Seal the door of a power cabinet on a workshop cart against grinding dust and splashes.

The door is a flat steel leaf, 784 × 384 mm with 6 mm corners. Shut, its back stands 4 mm in front of a flat steel frame. The frame's window is 754 × 354 mm with 3 mm corners, on the door's centre. Outside the door's edge the frame runs on as a gutter, which must stay open to drain.

Two latches pull the door in. Their slots in the leaf come within 19 mm of its top and bottom edges. The door is opened for every inspection, so the seal must recover each time. 30 cabinets a year, one seal in each.

Only a narrow band is free for this seal: outside the frame's window, inside the door's edge and clear of the latch slots. I use one closed ring of EPDM foam, 780 × 380 mm outside and 12 mm wide. It stays 2 mm inside the door's edge, so it doesn't reach into the gutter. Its inner edge lies 1 mm outside the frame's window, so its whole width bears on steel. The latch slots stay 5 mm away.

The foam is 6 mm thick and the gap is 4 mm, so the latches squeeze it by a third. That takes up unevenness in a plain leaf and a welded frame, both painted. Closed cells keep water out and let it spring back.

It is laser cut from self-adhesive sheet and stuck on the door. Cut in one piece, it has no corner joints, which is where strip seals tend to leak.

The part in CadQuery (millimetres):

```python
"""Door gasket."""

import cadquery as cq

HATCH_R = 6
CABINET_DOOR_W = 784
CABINET_DOOR_H = 384
DOOR_GASKET_T, DOOR_GASKET_W, DOOR_GASKET_IN = 6, 12, 2  # the latches squeeze it by a third

w, h = CABINET_DOOR_W - 2 * DOOR_GASKET_IN, CABINET_DOOR_H - 2 * DOOR_GASKET_IN
opening = (
    cq.Workplane("XY")
    .rect(w - 2 * DOOR_GASKET_W, h - 2 * DOOR_GASKET_W)
    .extrude(DOOR_GASKET_T)
    .edges("|Z")
    .fillet(HATCH_R / 2)
)
gasket = (
    cq.Workplane("XY")
    .rect(w, h)
    .extrude(DOOR_GASKET_T)
    .edges("|Z")
    .fillet(HATCH_R - DOOR_GASKET_IN)
    .cut(opening)
)

result = gasket
```
